We need the door over the battery in a toy tank's belly. Lengths count back from the front edge of the opening, heights up from the belly's outside.

- Opening: 33.8 long, 22.8 wide. A ledge 0.9 wide runs along each long side, at height 1.5.
- Front notch: 5.8 wide, reaching 5.9 ahead of the opening. Its roof, at height 2.6, has a 1.35 pilot hole 3.0 ahead of the edge.
- Rear: the belly's wall is 1.2 thick. Above it are two pockets, 3.4 wide, 6.2 either side of the middle, reaching 1.6 past the edge.
- The soft lithium cell starts at height 2.2. A foam pad, 29 x 14 x 1, is glued to the door's inside and steadies the cell, squeezed to 0.7.
- Screw: 1.7 tapping, necked to 1.2 for 2.2 mm under a head 3.2 across and 1.4 high. It must stay in the door when parents open it.

A thumb may press with 20 N, and the cell must not feel it. Indoors; 100,000 a year.

The push has to go into the ledges, so the door is a flat plate, 33.4 x 22.4 x 1.5, with 0.2 clearance all round and 0.7 of bearing on each ledge. Across the 21 mm between them, a 20 mm strip of ABS bends 0.31 mm under 20 N; the cell is 0.7 away, so the plate stays 0.39 clear of it. But the foam pad between them is squeezed from 0.7 to that 0.39 and does pass on some of the push: even with a soft foam that gives 10 kPa at this squeeze, its 29 x 14 mm press the cell with up to 4 N, spread flat. The cell must not feel the push, so the door with this pad misses that need. The pad must go, and removable double-sided tape, 0.2 thick, must hold the cell to the roof of its bay instead. The cell then lies 0.5 from the plate, which stays 0.19 clear of it under the thumb.

Two tabs, 3 wide and 0.9 thick, hook 0.9 over the belly's wall at the rear with 0.1 under them, so one screw at the front is enough. There a tongue fills the notch up to its roof at 2.6. The screw's head lies in a recess 3.6 across and 1.5 deep, just below the surface. Under it is a 1.4 hole: the 1.7 thread cuts its way through once, and then the 1.2 neck hangs loose in the lip, which is 1.1 thick.

It is moulded in ABS, which gives plate, tongue and tabs in one shot. The tabs overhang only outward past the rear edge, so a mould parted level with the plate's inner face needs no slide.

CAD program (build123d, mm):

```python
"""Battery door. x counts from the tank's nose, and the opening's front edge lies at 33.2. z = 0 is the belly's outside; BELLY_Z, FLOOR_Z and TONGUE_TOP count from the ground, 4.2 lower."""

from functools import cache
from math import radians, tan
from build123d import *

LEFT, RIGHT = -1, 1
SIDES = (LEFT, RIGHT)
CUT = Mode.SUBTRACT
SCREW_LIP = 1.4
TUB_WALL = 1.2
BELLY_Z = 4.2
FLOOR_Z = BELLY_Z + TUB_WALL
BAY_FRONT = 33.2
BAY_REAR = 67
BAY_HALF = 10.5
DOOR, DOOR_LEDGE, DOOR_SCREW_X, DOOR_SCREW_SEAT = 1.5, 0.9, 30.2, 1.5  # the door bears on a ledge along each side
TONGUE_HALF, TONGUE_TOP, TAB_Y, TAB_WIDTH, TAB_CATCH = 2.9, 6.8, 6.2, 3, 0.9


def at_y(y):
    return Plane.XZ.offset(-y)


def at_z(z):
    return Plane.XY.offset(z)


def slope(angle):
    return tan(radians(angle))


def draw_out(plane, sketch, depth, draft=0, mode=Mode.ADD):
    """Extrudes a sketch from a plane, to either side, narrowing by the draft."""
    solids = extrude(sketch, abs(depth), dir=(0, 0, 1), mode=Mode.PRIVATE).solids()
    if draft:
        solids = [solid.draft(solid.faces().sort_by(Axis.Z)[1:-1], Plane.XY, draft) for solid in solids]
    add([plane * (solid if depth > 0 else solid.mirror(Plane.XY)) for solid in solids], mode=mode)


def outline(points, r=0):
    with BuildSketch() as sketch:
        Polygon(*points, align=None)
        if r:
            fillet(sketch.vertices(), r)
    return sketch.sketch


def prism(plane, points, depth, draft=0, r=0, mode=Mode.ADD):
    draw_out(plane, outline(points, r), depth, draft, mode)


def pads(plane, boxes, depth, draft=0, r=0, mode=Mode.ADD):
    """Rectangular pads or pockets, each given as (u from, u to, v from, v to)."""
    with BuildSketch() as sketch:
        for u0, u1, v0, v1 in boxes:
            with Locations(((u0 + u1) / 2, (v0 + v1) / 2)):
                RectangleRounded(abs(u1 - u0), abs(v1 - v0), r) if r else Rectangle(abs(u1 - u0), abs(v1 - v0))
    draw_out(plane, sketch.sketch, depth, draft, mode)


def around(centre, length, width):
    return centre[0] - length / 2, centre[0] + length / 2, centre[1] - width / 2, centre[1] + width / 2


def bosses(plane, spots, d, depth, draft=0, mode=Mode.ADD):
    """Round bosses or holes, d across on the plane."""
    tip = d / 2 - abs(depth) * slope(draft)
    shapes = [Solid.make_cone(d / 2, tip, abs(depth)) if draft else Solid.make_cylinder(d / 2, abs(depth))]
    add([plane * Pos(*spot) * Rot(0 if depth > 0 else 180, 0, 0) * shape for spot in spots for shape in shapes], mode=mode)


def holes(plane, spots, d, depth, draft=0, lead=0.15):
    """Holes with a lead-in at their mouth."""
    bosses(plane, spots, d, depth, draft, CUT)
    bosses(plane, spots, d + 2 * lead, (lead + 0.05) * (1 if depth > 0 else -1), 45, CUT)


@cache
def make_battery_door():
    play, tab_z = 0.2, FLOOR_Z + 0.1 - BELLY_Z
    half = BAY_HALF + DOOR_LEDGE - play
    with BuildPart() as door:
        pads(at_z(0), [(BAY_FRONT + play, BAY_REAR - play, -half, half)], DOOR)
        pads(at_z(0), [(DOOR_SCREW_X - TONGUE_HALF + play, BAY_FRONT + 1, play - TONGUE_HALF, TONGUE_HALF - play)], DOOR, r=0.5)
        pads(at_z(0), [around((DOOR_SCREW_X, 0), 2 * (TONGUE_HALF - play), 2 * (TONGUE_HALF - play))], TONGUE_TOP - BELLY_Z, r=0.5)
        bosses(at_z(0), [(DOOR_SCREW_X, 0)], 3.6, DOOR_SCREW_SEAT, mode=CUT)
        holes(at_z(DOOR_SCREW_SEAT), [(DOOR_SCREW_X, 0)], SCREW_LIP, 2)
        for s in SIDES:
            tab = [(BAY_REAR - 0.9, 0.5), (BAY_REAR - play, 0.5), (BAY_REAR - play, tab_z), (BAY_REAR + TAB_CATCH, tab_z), (BAY_REAR + TAB_CATCH, tab_z + 0.9), (BAY_REAR - 0.9, tab_z + 0.9)]
            prism(at_y(s * TAB_Y + TAB_WIDTH / 2), tab, TAB_WIDTH)
    return door.part


result = make_battery_door()
```
